- Keeps heat from a 60 W door heater inside an incubator: 45 °C on one side, a 20 °C room on the other.
- Datum: door centreline, heights from the floor, inner face of the outer skin.
- Free width inside the door: 302 mm either side. Free height: 62 to 902 mm, but a lock, its cam and an earth stud fill the bottom up to 100 mm.
- Leads run across the door 25.5 mm behind the skin.
- Four screw heads, 6.6 mm across and 2.9 mm high, stand on the skin at (±94, 590) and (±94, 755). They hold a screen housing that may need replacing.
- The screen's 9 mm lead passes through at (0, 695), in a grommet that is 23 mm across behind the skin.
- No load.
- 2,000 a year.

With no load and a flat skin to lie on, a sawn foam board does the job. A 25 mm board just fits in front of the leads. It lets through 0.45 m² × 0.035 / 0.025 × 25 K = 16 W, about a quarter of what the heater can give.

It measures 580 x 775 mm. The lower edge is 115 mm above the floor, clear of lock and earth stud, and the upper edge at 890 mm leaves 12 mm. There are 12 mm free at each side too, so the board drops in without trimming.

Five 30 mm holes go right through. Four stand over the screw heads: the board lies flat, and a screwdriver reaches the screws with the foam in place. The fifth clears the screen's lead and its grommet. One hole size means one boring tool.

CAD program (build123d, mm):

```python
"""Door foam."""

from build123d import *

WIDTH = 620
HEIGHT = 905
FOAM = 25
DOOR_FRONT = -69
DOOR_BOTTOM = 60
DOOR_HEIGHT = HEIGHT - DOOR_BOTTOM
GASKET_Z = 503
BEZEL_Z = 695
SIDES = (-1, 1)


def front(x, y, z):
    return Plane((x, y, z), (1, 0, 0), (0, -1, 0)).location


def rear(x, y, z):
    return Plane((x, y, z), (-1, 0, 0), (0, 1, 0)).location


SKIN_AT = rear(0, DOOR_FRONT, 0)
BEZEL_AT = front(0, DOOR_FRONT, BEZEL_Z)
BEZEL_SCREWS = [rear(s * 94, DOOR_FRONT, BEZEL_Z + z) for s in SIDES for z in (-105, 60)]


def slab(width, length, t, corner=0, at=(0, 0), spots=(), d=0):
    """A flat plate on z = 0, with holes of diameter d."""
    with BuildPart() as plate:
        with BuildSketch():
            with Locations(at):
                RectangleRounded(width, length, corner) if corner else Rectangle(width, length)
            if spots:
                with Locations(*spots):
                    Circle(d / 2, mode=Mode.SUBTRACT)
        extrude(amount=t)
    return plate.part


def holes(seat, places, d, reach=6):
    """Holes at these places of the product, in the piece that is being built and lies at seat."""
    with Locations(*[seat.inverse() * place for place in places]):
        Cylinder(d / 2, 2 * reach, mode=Mode.SUBTRACT)


with BuildPart() as board:
    add(slab(WIDTH - 40, DOOR_HEIGHT - 70, FOAM, at=(0, GASKET_Z)))
    holes(SKIN_AT, BEZEL_SCREWS + [BEZEL_AT], 30, 50)

result = board.part
```
